Close the open ends of the hollow aluminium rail that lifts an awning's cloth, to keep out wasps and dirt. The rail is 32 mm wide with 1.5 mm side walls. Its sides are straight for 14.9 mm, then narrow to a crown of 9 mm radius, 54 mm up. At the bottom is a channel, between lips 2.6 mm thick and a web whose underside is 13.4 mm up. Each side wall has a 5 mm hole, 14 mm from the rail's end and 8 mm up. Cloth moves over the rail, so nothing may stand outside its outline. The cap should go on by hand and survive road shaking, sun and frost. Two go on each awning: 8,000 a year.

Two holes near the rail's end invite a snap fit, so the cap is one ASA moulding, which stands sun well.

A 2 mm plate repeats the rail's outline and ends flush with it. Two arms, 18 mm long and 1.8 mm thick, slide into the bottom channel, 0.1 mm inside each side wall. They are 10.5 mm high in a space of 10.8 mm, which keeps the cap from rocking.

Each arm has a barb that stands 0.7 mm into its hole, so it stays within the 1.5 mm wall. A 3 mm slope leads it in. Pushing it past the wall bends the arm by 0.7 mm at 12.4 mm from its root, a strain of 1.5 x 1.8 x 0.7 / 12.4² = 1.2 %, which ASA takes. The barb's square back then holds the cap.

The model, in OpenSCAD:

```openscad
// Rail cap.

$fn = 96;

MID_W = 32;
MID_H = 54;
MID_R = 9;
MID_WALL = 1.5;
MID_LIP = 2.6;
MID_WEB = 13.4;
CAP_L = 18;
CAP_Z = (MID_LIP + MID_WEB) / 2;
CAP_BARB = 14;
SIDES = [1, -1];
eps = 0.01;

// the flanks run from the shoulders tangent to the crown
shoulder = MID_WEB + MID_WALL;
rise = MID_H - MID_R - shoulder;
angle = acos(MID_R / norm([MID_W / 2, rise])) - atan2(rise, MID_W / 2);

half = MID_W / 2 - MID_WALL - 0.1;

module cap() {
    steps = $fn / 2;
    crown = [
        for (i = [0 : steps])
            let (a = angle + i * (180 - 2 * angle) / steps)
                [MID_R * cos(a), MID_H - MID_R + MID_R * sin(a)]
    ];
    linear_extrude(2)
        polygon(concat(
            [[-MID_W / 2, 0], [MID_W / 2, 0], [MID_W / 2, shoulder]],
            crown,
            [[-MID_W / 2, shoulder]]
        ));
}

// section of an arm at height z, with 0.5 degrees of draft
function arm_size(z) =
    [1.8, MID_WEB - MID_LIP - 0.3] + 2 * z * tan(0.5) * [1, 1];

module arms() {
    tip = arm_size(-CAP_L);
    root = arm_size(eps);
    for (s = SIDES)  // two arms, in the rail's bottom channel
        translate([s * (half - 0.9), CAP_Z, -CAP_L])
            linear_extrude(CAP_L + eps, scale = [root.x / tip.x, root.y / tip.y])
                square(tip, center = true);
}

module barb() {
    translate([0, CAP_Z, 0])
        rotate([90, 0, 0])
            linear_extrude(2 * 1.4, center = true)
                polygon([
                    [half - 0.5, 1.6 - CAP_BARB],
                    [half + 0.8, 1.6 - CAP_BARB],
                    [half - 0.5, -2.6 - CAP_BARB]
                ]);  // snaps into a hole
}

union() {
    cap();
    arms();
    barb();
    mirror([1, 0, 0]) barb();
}
```
